A current transformer in a 40 °C switchboard needs a flame-retardant cover, 5,000 a year, that lets its two meter terminals be sealed yet inspected. Measured from the centre of the case top (x along the rail, z up), it surrounds a deck 50 x 41 mm and 1.3 high, catches on two lugs 4 mm wide, whose 1.2 mm radius noses centre on x = ±25, z = 3.2, and is held by a central M3 x 20 capstan screw, its 5.5 mm head cross-drilled 1.5 mm at 1.5 mm above its seat, in a nut with its underside at z = -3. Terminal screws at x = ±16 reach z = 13, fins at x = ±8 reach z = 7, and everything must stay below z = 33; wires up to 6 mm² leave across the 50 mm sides, through exits opened by hand when needed.

The terminals must be visible under seal, so I mould the cover in clear flame-retardant polycarbonate. Walls are 1.5 mm. The inside, 51.3 x 41.6 mm, clears the deck by 0.65 and 0.3 mm a side, and the roof clears the terminal screws by 1 mm.

The lug tips span 52.4 mm, so each end wall springs out about 0.6 mm before its 5 x 2.8 mm window drops over the lug. A bevel below the window starts this.

A collar reaches from the roof down to the deck, so the screw doesn't bow the roof. Its seat at z = 16.5 lets the screw pass 0.5 mm beyond the nut. Beside it, a lug has a 1.5 mm hole level with the screw's.

Each long side has three arches, 10 mm wide, slit all round except at three bridges. One bridge shears at about 0.3 x 1.2 mm x 40 MPa = 14 N, within a thumb's push.

CAD program (FreeCAD, mm):

```python
"""Terminal cover."""

import math

import FreeCAD as App
import Part
from FreeCAD import Vector

HEIGHT = 103
DRAFT = 0.5
SLOPE = math.tan(math.radians(DRAFT))
PLAY = 0.1
BLEND = 0.6  # inside corners
DECK_TOP = 104.3
POST_X = 16
COVER_W, COVER_L, COVER_H, COVER_WALL, COVER_CORNER = 54.3, 44.6, 15.5, 1.5, 2.5
ARCH_W, ARCH_H, ARCH_R, ARCH_SINK = 10, 10.5, 4, 0.3
ARCH_SLIT, BRIDGE, BRIDGE_Z = 1, 0.3, 2
COLLAR_D, COLLAR_HOLE, COLLAR_H = 6.5, 3.4, 1
SEAL_HOLE = 1.5
SEAL_HOLE_Z = 1.5
SEAL_LUG, SEAL_LUG_H, SEAL_AT = 4, 4.5, (-5, 0, COVER_H + COLLAR_H + SEAL_HOLE_Z)
RIDGE_PITCH, RIDGE_D = 5, 1.6
WINDOW, WINDOW_Z, LEAD_IN, LEAD_IN_ANGLE = (5, 2.8), 3.4, 0.6, 30


def wedge(width, length, height, in_x, in_y):
    """A centred block whose sides lean in by in_x and in_y up to its top."""
    x, y = width / 2, length / 2
    block = Part.makeWedge(-x, 0, -y, in_y - y, in_x - x, x, height, y, y - in_y, x - in_x)
    return block.rotated(Vector(0, 0, 0), Vector(1, 0, 0), 90)


def half_turn(shape):
    """The shape turned to the opposite side of the cover."""
    return shape.rotated(Vector(0, 0, 0), Vector(0, 0, 1), 180)


def drafted(width, length, corner, height, blend):
    """A centred block with draft, round corners and a blended top."""
    lean = height * SLOPE
    x, y = width / 2 - corner, length / 2 - corner
    pieces = [wedge(2 * x, length, height, 0, lean)]
    quarter = Part.makeCone(corner, corner - lean, height, Vector(0, 0, 0), Vector(0, 0, 1), 90)
    for angle, px, py in ((0, x, y), (90, -x, y), (180, -x, -y), (270, x, -y)):
        turned = quarter.rotated(Vector(0, 0, 0), Vector(0, 0, 1), angle)
        pieces.append(turned.translated(Vector(px, py, 0)))
    block = wedge(width, 2 * y, height, lean, 0).fuse(pieces).removeSplitter()
    return block.makeFillet(blend, [e for e in block.Edges if e.BoundBox.ZMin > height / 2])


def band(width, low, high):
    """A centred bar between two heights, as deep as the slits."""
    return Part.makeBox(width, 2 * COVER_L, high - low, Vector(-width / 2, -COVER_L, low))


def arches(inset, depth):
    """The cover's three wire arches, drawn in by the inset."""
    width, height = ARCH_W - 2 * inset, ARCH_H - inset
    arch = Part.makeBox(width, depth, 2 * height, Vector(-width / 2, 0, -height))
    arch = arch.makeFillet(ARCH_R - inset, [e for e in arch.Edges if e.BoundBox.YLength > depth / 2])
    return Part.makeCompound([arch.translated(Vector(x, 0, 0)) for x in (-POST_X, 0, POST_X)])


part = drafted(COVER_W, COVER_L, COVER_CORNER, COVER_H, COVER_WALL)

# Finger ribs on both ends
rib_h = COVER_H - COVER_CORNER
rib_x = (COVER_W - RIDGE_D / 2) / 2
ribs = [
    Part.makeCone(RIDGE_D / 2, RIDGE_D / 2 - rib_h * SLOPE, rib_h, Vector(-rib_x, i * RIDGE_PITCH, 0))
    for i in range(-2, 3)
]
part = part.fuse(ribs + [half_turn(rib) for rib in ribs]).removeSplitter()
part = part.cut(drafted(COVER_W - 2 * COVER_WALL, COVER_L - 2 * COVER_WALL,
                        COVER_CORNER - COVER_WALL, COVER_H - COVER_WALL, BLEND))

# Thinned arches for the wires, slit all round; each hangs on three bridges that a push breaks
sunk = arches(0, COVER_WALL).rotated(Vector(0, 0, 0), Vector(1, 0, 0), -DRAFT)
sunk = sunk.translated(Vector(0, -(COVER_L / 2 - COVER_WALL + ARCH_SINK), 0))
part = part.cut(sunk).cut(half_turn(sunk))
to_front = Vector(0, -COVER_L, 0)
slits = arches(0, 2 * COVER_L).translated(to_front)
slits = slits.cut(arches(ARCH_SLIT, 2 * COVER_L).translated(to_front))
slits = slits.cut(band(COVER_W, BRIDGE_Z, BRIDGE_Z + BRIDGE))
for x in (-POST_X, 0, POST_X):
    slits = slits.cut(band(BRIDGE, BRIDGE_Z, COVER_H).translated(Vector(x, 0, 0)))
part = part.cut(slits)

# Lead-ins, and windows that snap over the lugs
part = part.cut(wedge(COVER_W - 2 * (COVER_WALL - LEAD_IN), WINDOW[0], WINDOW_Z,
                      WINDOW_Z * math.tan(math.radians(LEAD_IN_ANGLE)), 0))
part = part.cut(Part.makeBox(2 * COVER_W, WINDOW[0], WINDOW[1],
                             Vector(-COVER_W, -WINDOW[0] / 2, WINDOW_Z - WINDOW[1] / 2)))

# Collar for the sealing screw, which runs on down to the deck, and lug for the sealing wire
for length in (COLLAR_H, DECK_TOP - HEIGHT - COVER_H):
    collar = Part.makeCone(COLLAR_D / 2, COLLAR_D / 2 - abs(length) * SLOPE, abs(length),
                           Vector(0, 0, COVER_H), Vector(0, 0, length))
    part = part.fuse(half_turn(collar))  # its seam lies inside the lug
lug = wedge(SEAL_LUG, COVER_WALL, SEAL_LUG_H, SEAL_LUG_H * SLOPE, SEAL_LUG_H * SLOPE)
part = part.fuse(lug.translated(Vector(SEAL_AT[0], SEAL_AT[1], COVER_H))).removeSplitter()
hole_r, hole_h = COLLAR_HOLE / 2 + PLAY, COVER_H + SEAL_LUG_H
part = part.cut(Part.makeCone(hole_r, hole_r - hole_h * SLOPE, hole_h))
part = part.cut(Part.makeCylinder(SEAL_HOLE / 2, 2 * COVER_WALL,
                                  Vector(*SEAL_AT) - Vector(0, COVER_WALL, 0), Vector(0, 1, 0)))

result = part.removeSplitter()
Part.show(result)
```
